- Purpose: anchor a thin wire guide tube inside a torch's current block, and pass wire and gas on toward a junction.
- Position s is measured along the inlet, from where it crosses the outlet axis; the wire runs toward s 0.
- Block: tapped M12x1 down to s 27.5, then 11 mm wide to a step at s 26, then a 9.5 mm hole to s 16.5, where it opens into a slot 8.2 mm high and 18.6 mm wide that has room for a stem's end.
- Guide tube: 6.35 mm outside, 2.5 mm bore, with an M5x0.5 end 7 mm long; its shoulder must sit at s 35. It is unscrewed often, and this part must stay put.
- Wire: up to 1.6 mm. From s 37.4 it bends sideways on a 250 mm radius.
- Gas: 20 l/min arrives round the tube and goes on through the 9.5 mm hole.
- Nothing may reach past s 15, where the next guide begins.
- Needed: 400 a year.

The wire is already bending here. By s 15.5 it lies 21.9² / 500 = 0.96 mm off the inlet's axis, and a 1.6 mm wire then reaches out to 1.76 mm. A 2.5 mm bore would rub, so this one is 4 mm.

I turn the collar from C360 brass bar, with both threads in one chucking so that the tube stands in line. The M12x1 head has a 10.8 mm nose that bears on the step at s 26. The head is 9 mm long, which puts the tube's shoulder at s 35.

Eight 1.5 mm holes on a 4 mm radius pass the gas, with 14 mm² together. They open just inside the 9.5 mm hole, and they also take a pin spanner. Locking compound holds the collar when the tube is unscrewed.

A 6 mm stem carries the wire to s 15.5 and leaves a wide ring round it for gas.

The model, in CadQuery:

```python
"""Guide collar. Screwed home in the block; it holds the guide tube, and its wider bore lets the wire start its sweep"""

import math
import cadquery as cq

LEAD = 0.5  # lead-in chamfers
PORT_FLOOR_S = 26
TUBE_THREAD = 12
FUNNEL = 60
STEM_D = 6
LINER_THREAD = 5
LINER_PITCH = 0.5
LINER_THREAD_L = 7
GUIDE_HEAD_L, GUIDE_THREAD_L, GUIDE_NOSE_D, GUIDE_BORE, GUIDE_END_S = 9, 6.5, 10.8, 4, 15.5
GUIDE_HOLES = (8, 1.5, 4)  # for the gas: count, diameter, radius
COLLAR_S = PORT_FLOOR_S + GUIDE_HEAD_L
DRILL_POINT = 140


def funnel_depth(mouth, d, angle=FUNNEL):
    return (mouth - d) / 2 / math.tan(math.radians(angle / 2))


def turned(profile):
    """A body of revolution about z from (diameter, z) points."""
    return (
        cq.Workplane("XZ")
        .polyline([(d / 2, z) for d, z in profile])
        .close()
        .revolve(360, (0, 0, 0), (0, 1, 0))
    )


def gas_holes(holes, length):
    """What a ring of holes takes away, from z = 0 up."""
    count, d, radius = holes
    return cq.Workplane("XY").polarArray(radius, 0, 360, count).circle(d / 2).extrude(length)


def threaded_head(d, length):
    """z = 0 is the rear face; the wire runs toward +z."""
    return [(d - 1.2, 0), (d, 0.6), (d, length - 0.6), (d - 1.2, length)]


def stem_profile(start, end):
    return [(STEM_D, start), (STEM_D, end - 0.3), (STEM_D - 0.6, end)]


def collar_profile():
    end, core = COLLAR_S - GUIDE_END_S, LINER_THREAD - LINER_PITCH
    tapped = LINER_THREAD_L + LINER_PITCH
    drilled = tapped + 2 * LINER_PITCH
    outside = threaded_head(TUBE_THREAD, GUIDE_THREAD_L) + [(GUIDE_NOSE_D, GUIDE_HEAD_L)] + stem_profile(GUIDE_HEAD_L, end)
    inside = [
        (GUIDE_BORE, end),
        (GUIDE_BORE, drilled + funnel_depth(core, GUIDE_BORE, DRILL_POINT)),
        (core, drilled),
        (core, tapped),
        (LINER_THREAD, tapped),
        (LINER_THREAD, LEAD),
        (LINER_THREAD + LEAD, 0),
    ]
    return outside, inside


outside, inside = collar_profile()
collar = turned(outside + inside)
collar = collar.cut(gas_holes(GUIDE_HOLES, GUIDE_HEAD_L))  # they take the pin spanner too

result = collar
```
